- Scraper blade that drags grain along a trough at 0.6 m/s without breaking it.
- Datum: the chain's centre line; "out" is away from the chain's loop.
- Chain: 75 mm wide over its plates, 60 mm high. Its wings have two 11 mm holes, 150 mm either side, and end at 177 mm.
- Trough liner: plastic, 690 mm wide, 73 mm out from the chain's centre before the chain sags.
- Sprocket teeth, 30 mm thick, reach 34 mm out at the middle of a link. On the return, a 30 mm wide rail carries the chain from its inner side, starting 21 mm in.
- Load: 1.2 kN each when 44 share the limiter's 52 kN.
- Explosive dust: no steel may rub on the trough.
- 1,104 a year.

Acetal slides on the plastic liner, cannot strike sparks and is kinder to grain than a steel edge. The blade is 600 × 140 mm, which leaves 45 mm each side on the liner. Its lower edge hangs 70 mm out, so the sagging chain sets it down.

The blade straddles the chain. A 76 mm notch comes in from the inner edge and ends 40 mm out, 6 mm beyond the sprocket's teeth. It also lets the return rail pass. The 30 mm left at the outer edge scrapes across the full width.

Past the wing, 122 mm stands free. At 2 N/mm it bends with 15,000 N mm; a 15 mm sheet sees 15,000 / (140 × 15²/6) = 3 MPa. The shape is flat, so it is cut from sheet, with two 11 mm holes and no mould to pay for.

The part in build123d (millimetres):

```python
"""Flight. Straddles an outer link and is bolted to its wings; it slides on the liners without wearing them."""

from build123d import *

CLEAR = {5: 5.5, 6: 6.6, 8: 9, 10: 11, 12: 14, 16: 18, 20: 22, 24: 26}
PLAY = 0.5
CHAIN_INNER = 43
LINK_T = 8
FLIGHT_W = 600
FLIGHT_H = 140
FLIGHT_T = 15
FLIGHT_NOTCH = 40
CHAIN_FACE = CHAIN_INNER / 2 + 2 * LINK_T
FLIGHT_BOLTS = [(-150, 0), (150, 0)]


def holes(d, points):
    """Through holes along z in the open part."""
    with Locations(*points):
        Hole(d / 2)


with BuildPart() as flight:
    with BuildSketch():
        Rectangle(FLIGHT_W, FLIGHT_H)
        with Locations((0, FLIGHT_NOTCH)):
            Rectangle(2 * (CHAIN_FACE + PLAY), FLIGHT_H, align=(Align.CENTER, Align.MAX), mode=Mode.SUBTRACT)
    extrude(amount=FLIGHT_T)
    holes(CLEAR[10], FLIGHT_BOLTS)

result = flight.part
```
